Two plastic links in a toy each swing on a pin at both ends. One pin design should serve all four places. The links are 2.3 mm thick, with 1.62 mm bores.

- Upper end, in order along the pin: a 1.0 mm blade, a 2.8 mm gap with the link in it, then an eye 2.2 mm deep. Blade and eye are bored 1.48 mm.
- Lower end: the link runs 0.15 mm from the face of a crank with a blind 1.48 mm hole, 3.3 mm deep and countersunk by 0.3. The pin must also keep the link from coming off.
- A tug puts 15 N on the link.
- Fitted with a hand press or squeezing pliers; it must not work loose.
- 400,000 a year.

The upper stack adds up to 1.0 + 2.8 + 2.2 = 6.0 mm. At the crank, a 6.0 mm shank bottoms in the hole and leaves its head 0.25 mm off the link. So one length fits both places.

The crank's end is the harder case, because the pin stands out like a cantilever. From the foot of the countersink to the link's middle is 1.6 mm, so 15 N x 1.6 / 0.331 mm³ gives 72 MPa in a 1.5 mm pin, which mild steel carries easily.

A head of 2.6 x 0.5 mm can't pass the link's 1.62 mm bore. Only the last 2 mm of the shank are knurled: that part grips the plastic, while the link turns on smooth steel. The tip is tapered to find its hole.

Heading from wire makes head and tip in one blow, and the knurl is then rolled on. Nothing is turned, which suits 400,000 a year. The finish is nickel.

CAD program (FreeCAD, mm):

```python
"""Arm pin. Headed, and knurled at its tip"""

import FreeCAD as App
import Part
from FreeCAD import Vector

PIN_D = 1.5
ARM_PIN_L = 6
PIN_HEAD = (2.6, 0.5)

r, (head_d, head_h) = PIN_D / 2, PIN_HEAD

head = Part.makeCylinder(head_d / 2, head_h, Vector(0, 0, -head_h))
head = head.makeFillet(0.2, [e for e in head.Edges if abs(e.CenterOfMass.z + head_h) < 1e-4])
head = head.makeFillet(0.1, [e for e in head.Edges if abs(e.CenterOfMass.z) < 1e-4])

shank = Part.makeCylinder(r, ARM_PIN_L - 0.3)
tip = Part.makeCone(r, r - 0.2, 0.3, Vector(0, 0, ARM_PIN_L - 0.3))

pin = head.multiFuse([shank, tip]).removeSplitter()

result = pin
Part.show(result)
```
